Design the holder that carries the rubber seal of a radiator valve at the foot of its pin. Take the holder's top face as zero and measure downwards.

- Pin: a knurled stub, 2.52 mm across and 2.4 mm long, below a shoulder 3.4 mm across that rests on the top face.
- Upper stop: a flat ring with a 4 mm bore, 12.5 mm outside, which the top face meets when the valve opens.
- Seat: a raised crest, 9.3 to 10.1 mm in diameter. The rubber face must lie 5.0 mm down and cover the crest with some margin.
- Chamber: 17.5 mm bore with its outlet to one side, so water from the far side has to pass round the holder and needs about 2 mm there. The holder goes in through a 16 mm bore.

The pin pushes with up to 187 N and pulls with 43 N if the rubber sticks. Water at 10 bar and 110 °C must not wash the rubber out. Yearly need: 300,000.

At 13.5 mm across, the holder leaves the water 2 mm all round in the 17.5 mm chamber. It is turned from brass C360 bar.

The top 2.5 mm is a solid floor with a reamed 2.5 mm bore. It takes the whole stub with 0.02 mm of interference, and the pin's shoulder pushes on its upper face.

Below the floor is a cup, 2.5 mm deep. It is 11.5 mm wide at the mouth and 12 mm at the back, so the rubber is keyed in all round. This lip of 0.25 mm would not hold against 43 N by itself, since soft rubber need only shrink by 4% to slip past it. The rubber is therefore vulcanised in the cup, on a bonding primer. Over the 108 mm² of the floor the pull comes to 0.4 N/mm², and a sound bond takes several, so neither a sticking seat nor the flow draws the rubber out. The mouth reaches 0.7 mm beyond the seat crest all round. The metal rim keeps the rubber from spreading when the crest presses into it. Small chamfers break both outer edges.

CAD program (CadQuery, mm):

```python
"""Disc bush."""

import cadquery as cq

STUB_D = 2.5
BUSH_D = 13.5
BUSH_T = 2.5
DISC_D = 11.5
DISC_BACK_D = 12
DISC_T = 2.5
FACE_Z = -BUSH_T - DISC_T  # the sealing face, from the stem's shoulder

CUP = [(DISC_D / 2, FACE_Z), (DISC_BACK_D / 2, -BUSH_T - 0.3), (DISC_BACK_D / 2, -BUSH_T)]

bush = (
    cq.Workplane("XZ")
    .polyline([
        (STUB_D / 2, 0),
        (BUSH_D / 2 - 0.3, 0),
        (BUSH_D / 2, -0.3),
        (BUSH_D / 2, FACE_Z + 0.2),
        (BUSH_D / 2 - 0.2, FACE_Z),
        *CUP,
        (STUB_D / 2, -BUSH_T),
    ])
    .close()
    .revolve(360, (0, 0, 0), (0, 1, 0))
)

result = bush
```
